Needed: the rigid back of a small prosthetic hand, 200 a year, over its motors, gears and circuit board. Datum in mm: z up from the wrist's underside, x toward the little finger, y out of the back.
- Bottom: wrist plate top at z 4.5, 45 across.
- Top: knuckle plate underside at about z 71.5, 73.5, 70.5 and 67 for x -26, -8, 10 and 28.
- Front: a soft palm cover meets it flush at y = 5; the hand is 48 wide at z 9, 63 at z 25, 68 at z 49, 71 at z 68. The soft edge has a tongue 0.9 thick and 3 high, set 0.9 in from the skin, from z 11 to 63.
- Board: z 19 to 58, 56 wide from z 43 up, narrowing to 51 at z 29 and 42 at z 19; outer face at y 12.9, with tall parts at its side edges. Its top edge has a notch at x 0.3 for a screw boss, 2.2 deep, 6 wide at the mouth and 3 at the floor.
- Two 2.2 x 16 tapping screws from the palm side at (x, z) = (0.3, 59) and (14.5, 13.4); their heads seat at y = -12, and they leave the chassis at y = -2.
- Oval stick-on switch 17.5 x 26 at (-1, 52), with a tail.
- Dry use; no visible screws.

A curved skin with inside bosses, grooves and skirts would need a costly mould with slides. At 200 a year it is printed in PA12 powder and painted.

The wall is 1.5 mm, thinned to 1.1 mm beside the board's edges where the tall parts stand. The top edge follows the knuckle plate with a 0.2 mm gap.

The soft palm cover cannot hold its own edge. Each side therefore has a groove 1.1 mm wide that runs 3.3 mm past the seam and takes the 3 mm tongue. Behind it a 1.1 mm skirt reaches on to y = -6. It backs the rubber and guards the gears.

Two bosses of 5.2 mm run down to the chassis at y = -2. The screws enter them from the palm side, 6 mm deep in 8 mm holes, so the back stays clean. The switch lies in a 0.5 mm recess with 0.2 mm of room round it, and its tail goes through a 6 x 3 mm slot.

The model, in FreeCAD:

```python
"""Back cover."""

import FreeCAD as App
import Part
from FreeCAD import Vector
import math

FINGERS = {
    "index": (-26, -6.1, 84, -3),
    "middle": (-8, -4.1, 86, 0),
    "ring": (10, -4.6, 83, 3.5),
    "little": (28, -7.1, 79.5, 8),
}
UNDER = -12.5
WRIST_T = 4.5
RIB_TOP = -2
BOARD_Y = 11.9
BOARD_W = 56
BOARD_Z = (19, 58)
COVER_SCREWS = [(0.3, 59), (14.5, 13.4)]
SEAM_Y = 5
COVER_WALL = 1.5
PALM_WALL = 1.8
SEAM_LIP, SEAM_PLAY, SEAM_TONGUE, SEAM_Z, SKIRT_WALL, SKIRT_Y = 0.8, 0.1, 3, (11, 63), 1.1, -6
PALM = [
    (4, -22.5, 22.5, -22.5, 22.5, 2, 2, 0, 0),
    (9, -24.5, 23.5, -22.3, 22, 2.4, 2, 0.5, 0),
    (17, -30, 27.8, -21.5, 21, 3.3, 2.2, 2, 0),
    (25, -32.5, 30.5, -20.5, 20.5, 4, 2.5, 3, 0.5),
    (37, -33.5, 32.5, -19.3, 20, 5, 2.8, 4, 2),
    (49, -34, 34, -18.2, 19.6, 6, 3.2, 4, 3),
    (61, -34.5, 35.5, -17.4, 18.3, 6, 3.2, 4, 3.5),
    (68, -34.5, 36.5, -16.6, 16, 6, 3.2, 4, 3.5),
    (76, -34.5, 37, -13.5, 14.2, 6, 3.2, 4, 3.5),
]
SWITCH_AT, SWITCH_SIZE = (-1, 52), (17.5, 26)
BACK = Vector(0, 1, 0)


def polar(r, angle):
    return r * math.cos(math.radians(angle)), r * math.sin(math.radians(angle))


def drive_frame(name):
    x, y, z, fan = FINGERS[name]
    return App.Placement(Vector(x, y, z), App.Rotation(Vector(0, 1, 0), fan))


def outline(y, *corners):
    """A face at y through corners (x, z) or (x, z, radius)."""
    bends = []
    for a, c, b in zip(corners[-1:] + corners[:-1], corners, corners[1:] + corners[:1]):
        p = Vector(c[0], y, c[1])
        if len(c) == 2:
            bends.append((p, None, p))
            continue
        u = (Vector(a[0], y, a[1]) - p).normalize()
        v = (Vector(b[0], y, b[1]) - p).normalize()
        half = u.getAngle(v) / 2
        reach = c[2] / math.tan(half)
        middle = p + (u + v).normalize() * (c[2] / math.sin(half) - c[2])
        bends.append((p + u * reach, middle, p + v * reach))
    edges = []
    for (start, middle, end), following in zip(bends, bends[1:] + bends[:1]):
        if middle is not None:
            edges.append(Part.Arc(start, middle, end).toShape())
        edges.append(Part.LineSegment(end, following[0]).toShape())
    return Part.Face(Part.Wire(edges))


def section(z, x0, x1, y0, y1, n_palm, n_back, mid, lean, count):
    """The points of a closed outline at z; n: 2 an ellipse, 6 nearly square."""
    points = []
    for side, high, n, tilt in ((1, y1 - mid, n_back, 0), (-1, y0 - mid, n_palm, lean)):
        fine = []
        for k in range(401):
            c, s = polar(1, k * 180 / 400)
            rise = abs(s) ** (2 / n) if 0 < k < 400 else 0
            x = (x0 + x1) / 2 + side * ((x1 - x0) / 2 - tilt * rise**2) * math.copysign(abs(c) ** (2 / n), c)
            fine.append(Vector(x, mid + high * rise, z))
        run = [0]
        for a, b in zip(fine, fine[1:]):
            run.append(run[-1] + (b - a).Length)
        i = 0
        for k in range(count):
            s = run[-1] * k / count
            while run[i + 1] <= s:
                i += 1
            points.append(fine[i] + (fine[i + 1] - fine[i]) * ((s - run[i]) / (run[i + 1] - run[i])))
    start = count // 2 - 1
    return points[start:] + points[:start]


def hoop(points):
    curve = Part.BSplineCurve()
    curve.interpolate(Points=points, PeriodicFlag=True, Parameters=[float(k) for k in range(len(points) + 1)])
    return Part.Wire([curve.toShape()])


def even(rows, count):
    """Rows at even steps, on curves that pass through the given ones and never overshoot them."""
    steps = [math.hypot(b[0] - a[0], max(abs(v - u) for u, v in zip(a[1:5], b[1:5]))) for a, b in zip(rows, rows[1:])]
    rates = [[(v - u) / h for u, v in zip(a, b)] for a, b, h in zip(rows, rows[1:], steps)]
    slopes = [rates[0], *([2 * p * q / (p + q) if p * q > 0 else 0 for p, q in zip(a, b)] for a, b in zip(rates, rates[1:])), rates[-1]]
    out = []
    for i in range(count):
        s, k = i * sum(steps) / (count - 1), 0
        while k < len(steps) - 1 and s > steps[k]:
            s, k = s - steps[k], k + 1
        t, h = s / steps[k], steps[k]
        out.append([(1 + 2 * t) * (1 - t) ** 2 * a + t * (1 - t) ** 2 * h * p + t * t * (3 - 2 * t) * b + t * t * (t - 1) * h * q for a, b, p, q in zip(rows[k], rows[k + 1], slopes[k], slopes[k + 1])])
    return out


def skin(rows, wall=0.0, count=12, steps=16):
    """A smooth solid along z through rows; with wall, the room inside it."""
    rows, wires = even(rows, steps), []
    for k, r in enumerate(rows):
        a, b = rows[max(k - 1, 0)], rows[min(k + 1, steps - 1)]
        box = [r[i] + wall * math.hypot(1, (b[i] - a[i]) / (b[0] - a[0])) * (1 if i % 2 else -1) for i in range(1, 5)]
        wires.append(hoop(section(r[0], *box, *r[5:], count)))
    return Part.makeLoft(wires, True, False, False, 8)


def level(z, flat=5, radius=3.2):
    """The line (x, z) that follows all four fingers at z from their pivots: a flat at each, ramps between them."""
    line = []
    for k, name in enumerate(FINGERS):
        for side in (-1, 1):
            outer = not 0 <= k + side < 4
            p = drive_frame(name).multVec(Vector(side * (16 if outer else flat), 0, z))
            line.append((p.x, p.z) if outer else (p.x, p.z, radius))
    return line


def palm_skin(wall=0.0):
    return skin(PALM, wall, count=20)


def seam_zone(start, end, grow=0.0):
    """Both edges of the hand between two values of y."""
    return Part.makeBox(90, end - start, SEAM_Z[1] - SEAM_Z[0] + 2 * grow, Vector(-45, start, SEAM_Z[0] - grow))


def switch_zone(grow=0.0):
    x, z = SWITCH_AT
    ellipse = Part.Ellipse(
        Vector(x, 25, z + SWITCH_SIZE[1] / 2 + grow),
        Vector(x + SWITCH_SIZE[0] / 2 + grow, 25, z),
        Vector(x, 25, z),
    )
    zone = Part.Face(Part.Wire([ellipse.toShape()])).extrude(BACK * -12)
    return zone.cut(palm_skin(0.5))


def slot(x, z, length, width, y, depth):
    """A slot along x, cut from y towards the palm."""
    r, half = width / 2, (length - width) / 2
    wire = Part.Wire([
        Part.LineSegment(Vector(x - half, y, z - r), Vector(x + half, y, z - r)).toShape(),
        Part.Arc(Vector(x + half, y, z - r), Vector(x + half + r, y, z), Vector(x + half, y, z + r)).toShape(),
        Part.LineSegment(Vector(x + half, y, z + r), Vector(x - half, y, z + r)).toShape(),
        Part.Arc(Vector(x - half, y, z + r), Vector(x - half - r, y, z), Vector(x - half, y, z - r)).toShape(),
    ])
    return Part.Face(wire).extrude(BACK * -depth)


bosses = [Vector(x, RIB_TOP, z) for x, z in COVER_SCREWS]
floor, skirt = SEAM_Y + SEAM_TONGUE + 0.3, PALM_WALL + SEAM_PLAY

room = palm_skin(COVER_WALL)
room = room.cut(seam_zone(SKIRT_Y, floor + SKIRT_WALL, 1.4))
room = room.fuse(palm_skin(skirt + SKIRT_WALL))
for side in (1, -1):  # over the sockets and the sounder at the board's two edges
    corner = Vector(side * BOARD_W / 2 - 10, BOARD_Y - 1, BOARD_Z[0] - 1)
    relief = Part.makeBox(20, 12, BOARD_Z[1] - BOARD_Z[0] + 2, corner)
    room = room.fuse(relief.common(palm_skin(SKIRT_WALL)))
for boss in bosses:  # the bosses stay solid
    room = room.cut(Part.makeCylinder(2.6, 30, boss, BACK))

profile = outline(30, *level(UNDER - 0.2), (41, WRIST_T), (-41, WRIST_T))
cover = palm_skin().common(profile.extrude(BACK * (SEAM_Y - 30)))
# grooves for the rubber's tongues
cover = cover.cut(palm_skin(SEAM_LIP).common(seam_zone(SKIRT_Y, floor, 0.3)))
# skirts that back the rubber and guard the gears; the room trims their ends
cover = cover.fuse(palm_skin(skirt).common(seam_zone(SKIRT_Y - 1, floor + 0.5, 2.4)))
cover = cover.cut(room)
cover = cover.cut(switch_zone(0.2))
# slot for the switch's tail
cover = cover.cut(slot(SWITCH_AT[0], SWITCH_AT[1] - 7, 6, 3, 25, 10))
for boss in bosses:
    cover = cover.cut(Part.makeCylinder(0.85, 8, boss, BACK))

result = cover
Part.show(result)
```
